- The insulating core of a C13 outlet: it guides the plug's pins and shuts three contacts in.
- Datum: rear end on the axis; z to the front, y towards earth.
- Plug (IEC 60320): needs a core of 23 × 15.8, its corners on the earth side bevelled 4.8, free over its front 18. Pins of 2 × 4 enter at (±7, -2) and (0, 2).
- Housing: a well takes the rear 7, for a permanent joint. The face ends at z 25.
- Contacts: 5.6 wide, from z 2 to 19.5, at x -7, 0 and 7. The outer two span y -4.25 to 2.9, the middle one -2.9 to 4.25. Each opens 0.1 a side with its pin.
- Housing pedestals, 6 × 7.4 and 2 high, stand under the contacts.
- Pull: 60 N. No finger may touch a contact.
- 360,000 a year.

Everything inside opens to the rear and only the pin slots pierce the face, so a plain two-plate mould makes it without slides. The material is PBT-GF30 V0, which insulates mains and welds ultrasonically to a housing of the same plastic.

Each contact has a chamber 6.2 mm wide at the foot, 0.3 mm clear a side, so the fork can open. At a 7 mm pitch this leaves a 0.8 mm wall between poles, the thinnest place.

The chambers end at 19.8 mm, just above the contacts. The face round the slots is therefore 5.2 mm thick and keeps fingers 5.5 mm from metal. The slots are 2.4 × 4.6 mm, for a 2 × 4 mm pin with play.

Three extra pockets take out the thick plastic between chambers and outside, and stop 2 mm short of the face. Draft is 0.5°, and the front edge has a 0.5 mm chamfer to lead the plug on.

CAD program (CadQuery, mm):

```python
"""C13 boss."""

import cadquery as cq

BOSS, DEEP, BEVEL, CORNER = (23, 15.8), 18, 4.8, 1.5
PINS, SLOT, LEAF = (14, 4), (2.4, 4.6), 4.5
CORES = [(0, -5.4, 5.4, 2.6), (-5.3, 5.3, 2.6, 2.6), (5.3, 5.3, 2.6, 2.6)]
DRAFT = 0.5
BOSS_LENGTH, BOSS_FACE, CHAMBER = 25, 2, 19.8  # the contacts end 5.5 behind the face
STRIP, STRIP_BEND, FORK = 0.8, 1.6, 5.6
FORK_PLAY = 0.3  # a side: the cheeks open with the leaves, clear of their chamber
POLE_PITCH = 7


def chambers():
    """Each takes a contact and its pin's whole width."""
    spine = LEAF / 2 + 0.25 + STRIP_BEND + STRIP  # from a pin's middle to the back of its contact
    back, front = spine + 0.2, max(SLOT) / 2 + POLE_PITCH - PINS[0] / 2 + 0.2
    y = PINS[1] / 2 - (back - front) / 2
    return (
        cq.Workplane("XY")
        .pushPoints([(n * POLE_PITCH, -y if n else y) for n in (-1, 0, 1)])
        .rect(FORK + 2 * FORK_PLAY, back + front)
        .extrude(CHAMBER, taper=DRAFT)
    )


def outlet_face():
    """Outline of a boss; a C13 is bevelled on the earth's side."""
    return (
        cq.Sketch()
        .rect(*BOSS)
        .vertices(">Y")
        .chamfer(BEVEL)
        .reset()
        .vertices()
        .fillet(CORNER)
        .reset()
    )


def make_boss():
    """It stands in the outlet's well at z = 0 and shuts the contacts in."""
    foot = BOSS_LENGTH - DEEP
    face = outlet_face()
    lower = cq.Workplane("XY", origin=(0, 0, foot)).placeSketch(face).extrude(-foot, taper=DRAFT)
    boss = (
        cq.Workplane("XY", origin=(0, 0, foot))
        .placeSketch(face)
        .extrude(DEEP, taper=DRAFT)
        .union(lower)
        .faces(">Z")
        .edges()
        .chamfer(0.5)
        .cut(chambers())
    )

    # cores between the chambers
    for x, y, *size in CORES:
        core = cq.Workplane("XY").center(x, y).rect(*size).extrude(BOSS_LENGTH - BOSS_FACE, taper=DRAFT)
        boss = boss.cut(core)

    slots = (
        cq.Workplane("XY", origin=(0, 0, CHAMBER))
        .pushPoints([(n * PINS[0] / 2, PINS[1] / (-2 if n else 2)) for n in (-1, 0, 1)])
        .rect(*SLOT)
        .extrude(BOSS_LENGTH - CHAMBER)
    )
    return boss.cut(slots)


result = make_boss()
```
